This lid closes the service opening in the deck of a small unmanned boat. Batteries and electronics lie beneath it.

- Opening: 318 x 105 mm, corners 8 mm.
- Eight M4 threads lie round it, centred on the opening: four along each side at 113 mm pitch, the two rows 121 mm apart.
- A foam gasket, 354 x 137 mm outside and 3 mm thick, lies on the deck. Spacers of 7 mm diameter at the screws keep it 2 mm thick when squeezed.
- The squeezed foam pushes up with about 0.3 N per mm of edge. It must stay squeezed between the screws.
- Rain, spray and sun, 0 to 45 °C, IP65.
- Crews remove it with a screwdriver to change packs.
- Two per boat, 200 a year.

Stiffness between the screws decides this lid. The longest gap is 121 mm, across each end. I treat a 60 mm wide strip there as a simply supported beam under 0.3 N/mm. In 4 mm phenolic laminate, at about 8 GPa, it bows 0.3 mm, and most of the 1 mm squeeze remains. ASA of the same thickness, at about 2.2 GPa, would bow 1.2 mm if the foam kept up its full push. That push fades as the foam expands, so an ASA lid would settle at about 0.6 mm. Only 0.4 mm of squeeze would remain, and creep in the sun would take more of it.

Laminate does not rust either, and it comes flat as sheet. A router drills and profiles it without tooling, which suits 200 a year.

The plate is 356 x 139 mm, so it covers the gasket with 1 mm to spare all round. Its corners are rounded to 5 mm. The eight holes are 4.5 mm, which gives the M4 screws some play. Nothing is recessed: the screw heads bear on the plain top face and the spacers carry their load below.

The model, in CadQuery:

```python
"""Hatch."""

import cadquery as cq

HATCH_L = 356
HATCH_W = 139
HATCH_T = 4
HATCH_R = 5
HATCH_PITCH = (113, 121)
CLEAR = {2.5: 2.7, 3: 3.4, 4: 4.5}  # clearance holes for M2.5, M3 and M4

result = (
    cq.Workplane("XY")
    .box(HATCH_L, HATCH_W, HATCH_T, centered=(True, True, False))
    .edges("|Z")
    .fillet(HATCH_R)
    .faces(">Z")
    .workplane(origin=(0, 0, HATCH_T))
    .rarray(*HATCH_PITCH, 4, 2)
    .hole(CLEAR[4])
)
```
